- Closes the front of a sheet-metal cage under a drone and carries the sockets of two battery packs.
- Datum: middle of the cage floor's underside, at the cage's front edge; y forward, z up.
- Cage: 275.6 mm wide outside, with 3.3 mm rivet holes in its sides at y -8, z 15 and 81. The drone's body starts at z 95.
- Pack sockets at x ±73.7, z 65. Each hangs on two shoulder screws, 35 mm to either side (shoulder 4 mm across, 1.7 mm long, head 10 mm), and must float 1.25 mm every way. A foam gasket on the socket, as large as the plug's flange at 54 × 24 mm, goes through the wall and meets that flange behind it.
- A post stands behind, its face at y -3.5, with M4 threads at x 0, z 29 and 57.
- Three payload rails, 58 mm wide and 17 deep, end at y 0 under the floor at x 0 and ±77.5. Cover their ends.
- Plugging in a pack pushes with 40 N.
- 300 a year.

Light loads and many openings point to thin sheet, so I cut the wall by laser from 1.52 mm 5052-H32, which takes a 2 mm inside bend, and anodise it.

The shoulders settle the thickness: 1.7 mm of shoulder on 1.52 mm of sheet leaves 0.18 mm, so the sockets slide instead of being clamped. Their holes are 6.5 mm, for 1.25 mm of float round a 4 mm shoulder, and the 10 mm heads still cover them. Each plug opening is 57 × 27 mm, which adds that float and 0.5 mm to the gasket.

Two returns reach back 20 mm from the front face, outside the cage's walls, and take the rivets. The front face stands 4 mm before the cage. Two 4.5 mm holes in the middle tie the wall to the post over spacers, so it does not bow when a pack is pushed home. Below, three tabs 58 mm wide hang 17 mm over the rails' ends. The rails are 17 mm deep, so 15 mm tabs would leave their lowest 2 mm bare. The tabs' corners are rounded by only 1 mm, so that they cover the rails' corners too, which are bevelled by 1 mm; a 3 mm round would bare 0.5 mm of each. The top stops 2 mm under the body. The cut edges are broken by 0.2 mm.

CAD program (CadQuery, mm):

```python
"""Front wall. The brief's datum lies at (0, -96, 455) here, and forward is -y."""

import cadquery as cq

BRUSHED_EDGE = 0.2
CLEAR = {3: 3.4, 4: 4.5}
RIVET_HOLE = {3.2: 3.3, 4: 4.2}
SHEET = 1.52
BEND_R = 2
CAGE_X = 137.8
CAGE_Z = 455
FRONT_Y, FRONT_RETURN, FRONT_TOP = -100, 20, 548
FRONT_RIVETS = [(-88, 470), (-88, 536)]
WALL_TIES = (484, 512)
RAIL_X = (-77.5, 0, 77.5)
RAIL_STOP = 17  # tabs of the front wall cover the rails' ends, to their full depth
RAIL_W = 58
PACK_X = 73.7
PACK_SEAM = 520
PLUG_FLANGES = (54, 24)
SOCKET_FLOAT = 1.25
PACK_PORT_SCREWS = 35
FLOAT_SCREW = (4, 1.7, 3, 4.5, 10, 1.4)

FRONT_X = CAGE_X + SHEET + 0.05


def front_wall_cuts():
    """The openings of the front wall, in (x, z)."""
    return (
        cq.Workplane("XZ", origin=(0, FRONT_Y, 0))
        .pushPoints([(x, PACK_SEAM) for x in (-PACK_X, PACK_X)])
        .rect(*[size + 2 * SOCKET_FLOAT + 0.5 for size in PLUG_FLANGES])
        .extrude(-SHEET)
        .edges("|Y")
        .fillet(3)
        .pushPoints([(x + side * PACK_PORT_SCREWS, PACK_SEAM) for x in (-PACK_X, PACK_X) for side in (-1, 1)])
        .circle(FLOAT_SCREW[0] / 2 + SOCKET_FLOAT)
        .extrude(-SHEET)
        .pushPoints([(0, CAGE_Z + 14)])
        .circle(7)
        .extrude(-SHEET)
        .pushPoints([(0, CAGE_Z + 46), (0, CAGE_Z + 68)])
        .slot2D(56, 7)
        .extrude(-SHEET)
        .pushPoints([(0, z) for z in WALL_TIES])
        .circle(CLEAR[4] / 2)
        .extrude(-SHEET)
    )


def rail_stops():
    """In (x, z)."""
    return (
        cq.Workplane("XZ", origin=(0, FRONT_Y, 0))
        .pushPoints([(x, CAGE_Z) for x in RAIL_X])
        .rect(RAIL_W, 2 * RAIL_STOP)
        .extrude(-SHEET)
        .edges("|Y")
        .fillet(1)
    )


inside = (
    cq.Workplane("XY", origin=(0, FRONT_Y + SHEET, CAGE_Z))
    .box(2 * (FRONT_X - SHEET), FRONT_RETURN, FRONT_TOP - CAGE_Z, centered=(True, False, False))
    .edges("|Z and <Y")
    .fillet(BEND_R)
)
wall = (
    cq.Workplane("XY", origin=(0, FRONT_Y, CAGE_Z))
    .box(2 * FRONT_X, FRONT_RETURN, FRONT_TOP - CAGE_Z, centered=(True, False, False))
    .edges("|Z and <Y")
    .fillet(BEND_R + SHEET)
    .cut(inside)
    .union(rail_stops())
    .cut(front_wall_cuts())
)

bend_lines = (
    wall.edges("|Z")
    .filter(lambda edge: abs(edge.Center().x) > FRONT_X - 2 * BEND_R and edge.Center().y < FRONT_Y + 2 * BEND_R)
    .vals()
)
wall = (
    wall.edges()
    .filter(lambda edge: abs(edge.Length() - SHEET) > 0.001 and not any(edge.isSame(line) for line in bend_lines))
    .chamfer(BRUSHED_EDGE)
)

rivets = cq.Workplane("YZ").pushPoints(FRONT_RIVETS).circle(RIVET_HOLE[3.2] / 2).extrude(150, both=True)

result = wall.cut(rivets)
```
